Where a drone's corner arm enters its soft nylon hull, two upright stiffeners share the bending, and this is one of them; 960 are needed a year. Measured inward from the rotor's axis along the arm, and up from the arm's axis, its plane lies 14 mm beside that axis, inside a hollow stub whose bore widens from 44 mm at 350 mm to 62 mm at 377 mm and opens through the hull's wall at about 425 mm; the floor lies 63 mm below, the hatch lip's underside 48 mm above with its edge at 441 mm, and a 1.5 mm aluminium rim plate on top, from 51 mm up, has a slot of 7.2 x 2.2 mm just inside that edge. The rotor lifts with 74 N, half of it for this part, and a battery tray begins at about 470 mm, 20 mm below the axis.

The part only has to be stiff in its own plane, so it is a flat 2 mm plate of phenolic laminate, routed without a tool. It bonds well, and being flat it fits on either side of the arm's axis.

Inside the stub it is 52 mm high, tapering to 29.6 mm at its tip, which leaves about 1 mm for glue against the bore. At the hull's wall half the moment is 37 N x 425 mm = 15.7 N m, and 15,700 / (2 x 52² / 6) gives 17 MPa.

From there it spreads to the full height of the hull. Its foot stands on the floor, and a 7 mm tab rises through the rim plate. Floor and plate lie about 115 mm apart, so each takes 15.7 / 0.115 = 137 N. The tab's outer side stops on the hatch's edge, which sets the depth while the glue cures. The inner edge stays at 458 mm, clear of the tray, and runs out to 470 mm at the foot. Rounded inner corners suit the cutter.

The part in build123d (millimetres):

```python
"""Outer gusset."""

from build123d import *

WALL = 3
BELLY_Z = -66
BILGE = 16
LIP_Z = 51
RIM_T = 1.52
RIM_Z = LIP_Z + RIM_T
GUSSET_ROOT = 26
GUSSET_TIP = (350, 14.8)
GUSSET_GLUE = 1
GUSSET_TAB, GUSSET_R = 7, 5
GUSSETS = {  # along the arm: the wall at the bilge, under and over the stub and under the lip; the hatch's edge; the inner edge; the toe
    "side": (408, 407, 408.5, 413.5, 422.8, 440, 468), "outer": (427, 425, 425.5, 431.5, 441.2, 458, 470), "inner": (425.5, 423, 423.5, 428.5, 437.5, 454, 470)}
STUB_CONE = 377
BLEND = 6
PLATE_T = 2
DECK_Z = BELLY_Z + WALL
TRAY_Z = -20
kind = "outer"

# Two are bonded into each stub: they stop on the hatch's edge, and lead the arm's moment into the floor and, by a tab, into the rim plate
bilge, low, high, lip, hatch_edge, edge, toe = GUSSETS[kind]
(tip, half), foot, under, step, tab = GUSSET_TIP, DECK_Z, LIP_Z - WALL - GUSSET_GLUE, TRAY_Z - 0.5, hatch_edge + GUSSET_TAB
back = [(edge, step), *[(toe, step)] * (kind == "side"), (toe, foot)]  # the side arms' gussets have a level step here, under the tray; this one slopes to the toe
with BuildPart() as plate:
    with BuildSketch() as outline:
        Polygon((bilge, foot), (low, -GUSSET_ROOT), (STUB_CONE, -GUSSET_ROOT), (tip, -half), (tip, half), (STUB_CONE, GUSSET_ROOT), (high, GUSSET_ROOT),
                (high, under - 8), (lip, under - 3), (lip, under), (hatch_edge, under), (hatch_edge, RIM_Z), (tab, RIM_Z), (tab, under + 1),
                (edge, under + 1 + tab - edge), *back, align=None)
        fillet([v for v in outline.vertices() if v.Y < foot + 1 and v.X < bilge + 1], BILGE - WALL)
        fillet([v for v in outline.vertices() if abs(abs(v.Y) - GUSSET_ROOT) < 0.1], BLEND + WALL + GUSSET_GLUE)
        fillet([v for v in outline.vertices() if abs(v.Y - under + 3) < 0.1 or abs(v.Y - under - 1) < 0.1 or abs(v.Y - step) < 0.1 and v.X > edge - 1], GUSSET_R)
        fillet([v for v in outline.vertices() if abs(v.Y - under) + abs(v.X - hatch_edge) < 0.1], 1.7)
    extrude(amount=PLATE_T)

result = plate.part
```
